Datum: case wall's outer face, x = 0, on the pin's axis; +x outwards.
- Job: carry a live copper pin through a battery case wall, and guide and hold a plug.
- Wall: 3 mm thick, cut-out 21, four M5 threads, closed behind, on a 24 square.
- Gasket: closed-cell silicone sponge, 33.5 square, 2 thick, bore 20; wants 30% squeeze.
- Pin: collar 14.5 across with 11 mm flats, x −20 to −8, its face at −20 bare; 8 diameter to x = 10, capped to 18. Its M8 stud, for a lug and nut, runs back from −20 to −33.5.
- Plug: nose 15.4 at x = 1, widening 0.5° a side; its O-ring needs a 15 bore at x = −2.6; its tip, 14.6 across at x = −4.5 and 11 at its end, reaches −6.5. Its stop is at 21.5, the floor of a pocket round the nose, 21 across at x = 11.5 and 20.8 at the floor.
- Plug's catch: x 15.9 to 18.6, reaching in to radius 9.1; a ramp sets its leading edge, at 15.9, back to 9.7.
- Plug's eight notches: 1.7 wide, to radius 11.3, from x = 11.5, 4.4 deep.
- Loads: 150 N pull, 5 Nm twist.
- 1,000 V (clearance 8, creepage 14), IP67 when mated with the cable fitted, −40 to 125 °C, V-0.
- 100,000 a year.

The pin has to be sealed and held against twist, so I mould glass-filled PA6 V0 round it; the plastic grips the collar's flats. Moulding alone can't be counted on to keep the joint with the copper watertight from −40 to 125 °C: when mated, the plug's O-ring keeps water from it, and an unplugged receptacle must be kept dry. The neck runs to x = −18.5, leaving 15.5 mm from collar to wall, and three 20.2 mm fins lengthen the surface path yet pass the cut-out.

The flange is 35.5 square and 5.5 thick. A recess 1.4 deep leaves 0.6 of the gasket proud, which is the 30%.

Outside, a 20.5 mm shroud guides the nose with 0.1 mm a side. Its groove, 18 in diameter and 3.2 wide, runs all round, so the catch drops in at any of the eight angles. The flank that takes the pull is square and gives no opening force. The rim in front is bevelled to push the catch aside. Eight ribs, about 1.4 wide at the plug, reach 4 mm into the notches; their pointed ends find them when the plug is slightly turned.

CAD program (build123d, mm):

```python
"""Receptacle housing."""

from math import radians, tan
from build123d import *

DRAFT = 0.5
SLOPE = tan(radians(DRAFT))
PLAY = 0.1  # a side, at the narrow end of a moulded fit
EDGE, BLEND = 0.3, 0.6  # small chamfers and roundings
FLANGE, FLANGE_T, FLANGE_R = 35.5, 5.5, 4
HOLE_PITCH, HOLE_D = 24, 5.3  # ISO 273 fine, for M5 screws in blind holes of the panel
GASKET = 33.5
GASKET_T = 2
GASKET_R = 3
GASKET_SEAT = 1.4
BOSS_D, BOSS_L = 20.5, 3.8  # for a 21 mm panel cut-out
NECK_D, NECK_L = 18, 18.5
FINS, FIN_D, FIN_W, FIN_X, FIN_PITCH = 3, 20.2, 1.9, -6.5, 3.4
SHROUD_D, SHROUD_BORE = 20.5, 15.6  # the bore guides the plug's nose
WELL_D, WELL_XS, WELL_FLOOR, WELL_FLOOR_D = 15, (-4.9, -1), -7, 11.5  # the nose O-ring's seat
LATCH_D, LATCH_W, RIM_L, RIM_BEVEL, RIM_BEVEL_L = 18, 3.2, 2.7, 0.8, 2.3  # ring groove and rim
KEYS, KEY_W, KEY_R = 8, 1.5, 11.2  # they set the cable's direction
KEY_IN, KEY_POINT, KEY_POINT_L = 4, 0.55, 1.1  # they enter their notches before the pin meets the plug's contact
STUD_D = 8
STUD_L = 13.5
STUD_CHAMFER = 0.8
COLLAR_D, COLLAR_AF, COLLAR_X, COLLAR_CHAMFER = 14.5, 11, -20, 0.4
COLLAR_END = -8  # in the neck it is square, and takes the stud nut's torque
ANCHOR_D, ANCHOR_W, ANCHOR_X = 10, 1.5, -16  # groove that the plastic fills
PIN_D, PIN_END = 8, 10
TIP_D, TIP_DEPTH, TIP_GROOVE_D, TIP_GROOVE_W, TIP_LEDGE = 3, 6.5, 3.8, 1.5, 4.5  # grooved hole for the cap
CAP_D = 7.6
PLUG_X = 11.5
POCKET_L = 10
STUD_END = COLLAR_X - STUD_L
SHROUD_END = PLUG_X + POCKET_L
LATCH_X = SHROUD_END - RIM_L - LATCH_W
LOW = (Align.MIN, Align.MIN)


def outline(*points, plane=Plane.XZ):
    """A face with these corners."""
    with BuildSketch(plane) as sketch:
        with BuildLine():
            Polyline(*points, close=True)
        make_face()
    return sketch.sketch


def block(xs, ys, zs):
    """A box between these limits."""
    low, high = zip(*map(sorted, (xs, ys, zs)))
    return Solid.make_box(*(Vector(high) - Vector(low)), Plane(low))


def make_pin():
    stud, collar, pin, hole, groove = STUD_D / 2, COLLAR_D / 2, PIN_D / 2, TIP_D / 2, TIP_GROOVE_D / 2
    with BuildPart() as part:
        with BuildSketch(Plane.XZ):
            with BuildLine():
                Polyline((STUD_END, 0), (STUD_END, stud - STUD_CHAMFER), (STUD_END + STUD_CHAMFER, stud), (COLLAR_X, stud),
                         (COLLAR_X, collar - COLLAR_CHAMFER), (COLLAR_X + COLLAR_CHAMFER, collar), (COLLAR_END, collar),
                         (COLLAR_END, pin), (PIN_END - 2 * EDGE, pin),
                         (PIN_END, CAP_D / 2), (PIN_END, hole), (PIN_END - TIP_DEPTH, hole), (PIN_END - TIP_DEPTH, 0), close=True)
            make_face()
            with Locations((ANCHOR_X, ANCHOR_D / 2)):
                Rectangle(ANCHOR_W, collar, align=LOW, mode=Mode.SUBTRACT)
            with Locations((PIN_END - TIP_LEDGE - TIP_GROOVE_W, 0)):
                Rectangle(TIP_GROOVE_W, groove, align=LOW, mode=Mode.SUBTRACT)
        revolve(axis=Axis.X)
        for side in (-1, 1):
            flat = (side * COLLAR_AF / 2, side * COLLAR_D)
            add(block((COLLAR_X, COLLAR_END), flat, (-collar, collar)), mode=Mode.SUBTRACT)
            add(block((ANCHOR_X, COLLAR_END), (-collar, collar), flat), mode=Mode.SUBTRACT)
    return part.part


rim, mouth, (deep, shallow) = SHROUD_D / 2, SHROUD_BORE / 2 + SLOPE * (SHROUD_END - RIM_L / 2), WELL_XS
with BuildPart() as key:
    with BuildSketch(Plane.YZ.offset(FLANGE_T)):
        with Locations((rim, 0)):
            Rectangle(2 * (KEY_R - rim), KEY_W)
    extrude(amount=PLUG_X + KEY_IN - FLANGE_T, taper=DRAFT)
    point = key.faces().sort_by(Axis.X)[-1]
    chamfer(point.edges().filter_by(Axis.Y), KEY_POINT, KEY_POINT_L, reference=point)
with BuildPart() as part:
    with BuildSketch(Plane.YZ):
        RectangleRounded(FLANGE, FLANGE, FLANGE_R)
    extrude(amount=FLANGE_T, taper=DRAFT)
    with BuildSketch(Plane.YZ):
        RectangleRounded(GASKET + 2 * PLAY, GASKET + 2 * PLAY, GASKET_R + PLAY)
    extrude(amount=GASKET_SEAT, mode=Mode.SUBTRACT)
    with Locations(Plane.YZ), GridLocations(HOLE_PITCH, HOLE_PITCH, 2, 2):
        Hole(HOLE_D / 2)
    # Boss, with fins that lengthen the creepage path
    revolve(outline((GASKET_SEAT, 0), (GASKET_SEAT, BOSS_D / 2), (GASKET_SEAT - GASKET_T, BOSS_D / 2), (-BOSS_L, BOSS_D / 2 - SLOPE * BOSS_L),
                    (-BOSS_L, NECK_D / 2), (-NECK_L, NECK_D / 2), (-NECK_L, 0)), Axis.X)
    with BuildSketch(Plane.XZ):
        with Locations([(FIN_X - n * FIN_PITCH, NECK_D / 2) for n in range(FINS)]):
            Trapezoid(FIN_W, (FIN_D - NECK_D) / 2, 75, align=(Align.CENTER, Align.MIN))
    revolve(axis=Axis.X)
    chamfer(part.edges().sort_by(Axis.X)[0], BLEND)
    # Shroud, with the latch groove and a bevelled rim
    revolve(outline((FLANGE_T, 0), (FLANGE_T, rim + SLOPE * (LATCH_X - FLANGE_T)), (LATCH_X, rim), (LATCH_X, LATCH_D / 2),
                    (LATCH_X + LATCH_W, LATCH_D / 2), (LATCH_X + LATCH_W, rim), (SHROUD_END - RIM_BEVEL_L, rim - SLOPE * RIM_L),
                    (SHROUD_END, rim - RIM_BEVEL), (SHROUD_END, 0)), Axis.X)
    add([key.part.rotate(Axis.X, n * 360 / KEYS) for n in range(KEYS)])
    revolve(outline((WELL_FLOOR, 0), (WELL_FLOOR, WELL_FLOOR_D / 2), (deep, WELL_D / 2 - SLOPE * (shallow - deep)), (shallow, WELL_D / 2),
                    (0, SHROUD_BORE / 2), (SHROUD_END - RIM_L / 2, mouth), (SHROUD_END, mouth + BLEND), (SHROUD_END, 0)), Axis.X, mode=Mode.SUBTRACT)
    add(make_pin(), mode=Mode.SUBTRACT)

result = part.part
```
